Two batter tanks stand side by side on a plate, and you are designing the plate. They twist on and off for washing, so their bases slide on its top face, and it gets wet every day.

Datum: the front end of the side rails, on the middle line; x to the rear.
- Side rails, 30 mm wide, run under the plate at y = ±95 from x = 0 to 175, with M6 fixings anywhere along their middle.
- A cross rail lies behind them, from x = 175 to 235. M6 studs stand on it at x = 190, y = ±101. M6 screws pass through it at x = 190 and 220, y = ±15.
- Tank bases are 106 mm across, centred on x = 145, y = ±60. Each tank is held by two M6 screws with 8 mm shoulders, at (149.3, ±95) and (140.7, ±25).

A full tank weighs 36 N. A cabinet wall stands at x = 235. One machine takes one, and we build 10 a year.

The plate has to cover both bases and reach all the rails. That gives 226 mm across, to the bases' outer edges, and 234 mm from the rails' front end, which stops the rear edge 1 mm short of the cabinet wall. At 235 mm it would meet the wall with no gap, while the play in the 6.6 mm holes alone lets the plate sit 0.3 mm further back.

It is a flat laser-cut sheet of aluminium 5052-H32, which stands daily wetting uncoated. All 14 holes are 6.6 mm: clearance for M6, yet smaller than the 8 mm shoulders, which therefore stand on the plate and keep their height. Four of the holes, over the side rails, hold the plate down.

Thickness is 2 mm. The free span between the side rails is 160 mm, and each tank's centre lies 20 mm inside a rail. A strip as wide as a base sees 36 × 20 = 720 N mm. With 106 × 2² / 6 = 71 mm³ that is 10 MPa, and the middle sags about 0.5 mm. Ribs or folded edges aren't needed.

The part in FreeCAD (millimetres):

```python
"""Deck. The origin lies on the underside's middle line, at x = 117.5 from the brief's datum.

The constants count x from a point 15 behind that datum; DECK_HOLES brings the holes to the origin.
"""

import math
import FreeCAD as App
import Part
from FreeCAD import Vector

CELL = 30
COLUMN_X = 250
TANK_RAIL_L = 220
DECK_RAIL_L = 175
M6_CLEAR = 6.6
CORES = [(x, y) for x in (-CELL / 2, CELL / 2) for y in (-CELL / 2, CELL / 2)]
COLUMN_FACE = COLUMN_X - CELL
TANK_RAIL_X = COLUMN_FACE - CELL
DECK_FRONT = TANK_RAIL_X - CELL - DECK_RAIL_L
DECK_RAIL_Y = (TANK_RAIL_L - CELL) / 2
DECK_T, DECK_L = 2, DECK_RAIL_L + 2 * CELL  # the length runs to the cabinet wall
REAR_GAP = 1  # the rear edge stops this far short of the wall
BEAM_SCREWS = CORES  # from the tank rail's middle
DECK_SCREWS = [(x, s * DECK_RAIL_Y) for x in (0, 72) for s in (-1, 1)]
DECK_STUDS = [(TANK_RAIL_X - CELL / 2, s * 101) for s in (-1, 1)]
TANK_X = 130
TANK_Y = 60
BASE_D = 106
OUTLET_WAYS = (180, 166)
KEYHOLE_WAY = 90 - sum(OUTLET_WAYS) / 2  # from the outlet: both tanks are alike, and each one's outer screw stands on the slot of a deck rail
KEYHOLE_R = (DECK_RAIL_Y - TANK_Y) / math.cos(math.radians(OUTLET_WAYS[0] - OUTLET_WAYS[1]) / 2)


def turned(point, angle):
    c, s = math.cos(math.radians(angle)), math.sin(math.radians(angle))
    return (point[0] * c - point[1] * s, point[0] * s + point[1] * c)


DECK_MID = DECK_FRONT + DECK_L / 2
TANK_SCREWS = [(TANK_X + x, s * TANK_Y + y) for s, outlet in zip((-1, 1), OUTLET_WAYS) for x, y in (turned((k * KEYHOLE_R, 0), outlet + KEYHOLE_WAY) for k in (s, -s))]  # outer, inner
DECK_HOLES = [(x - DECK_MID, y) for x, y in DECK_SCREWS + DECK_STUDS + TANK_SCREWS + [(TANK_RAIL_X + x, y) for x, y in BEAM_SCREWS]]

deck_w = 2 * TANK_Y + BASE_D
deck = Part.makeBox(DECK_L - REAR_GAP, deck_w, DECK_T, Vector(-DECK_L / 2, -deck_w / 2, 0))
deck = deck.makeFillet(3, [e for e in deck.Edges if e.BoundBox.ZLength > DECK_T / 2])
deck = deck.cut([Part.makeCylinder(M6_CLEAR / 2, DECK_T + 2, Vector(x, y, -1)) for x, y in DECK_HOLES])

result = deck
Part.show(result)
```
